What we need here is the sealing edge of a suction cup for glass and boards, some of them lightly textured.

The cup is a flat steel disc of 170 mm. A rubber pad, 132 mm across and 8 mm thick, is glued to its middle; the panel should end up resting on that pad. The next cup's centre can come within 178 mm. Four cups share a 100 kg panel that may stand upright, held by friction of 0.5, and we want twice the load at 75 kPa of vacuum. The edge has to close on light contact, before any vacuum builds up. It will wear and must be cheap to replace. 120 a year, plus spares.

Twice 981 N at a friction of 0.5, shared by four cups, asks 981 N of each. At 75 kPa that needs 13,100 mm², a sealed circle of 129 mm. I make the inside 135 mm, which gives 1.07 kN and leaves 1.5 mm round the pad.

The ring is 20 mm wide, so it is 175 mm outside and two neighbouring cups still clear each other by 3 mm.

Closed-cell foam follows texture under light pressure and doesn't leak through its own body. It is 12 mm high against the pad's 8 mm. Vacuum squeezes it by a third, then the panel rests on the rubber, which takes the load and spares the foam.

A plain flat ring is cut from sheet by laser, with no die to pay for, and glued on.

The model, in CadQuery:

```python
"""Seal ring."""

import cadquery as cq

CUP_D = 175
SEAL_W = 20
SEAL_H = 12

# closed-cell sponge
seal = (
    cq.Workplane("XY")
    .circle(CUP_D / 2)
    .circle(CUP_D / 2 - SEAL_W)
    .extrude(SEAL_H)
)

result = seal
```
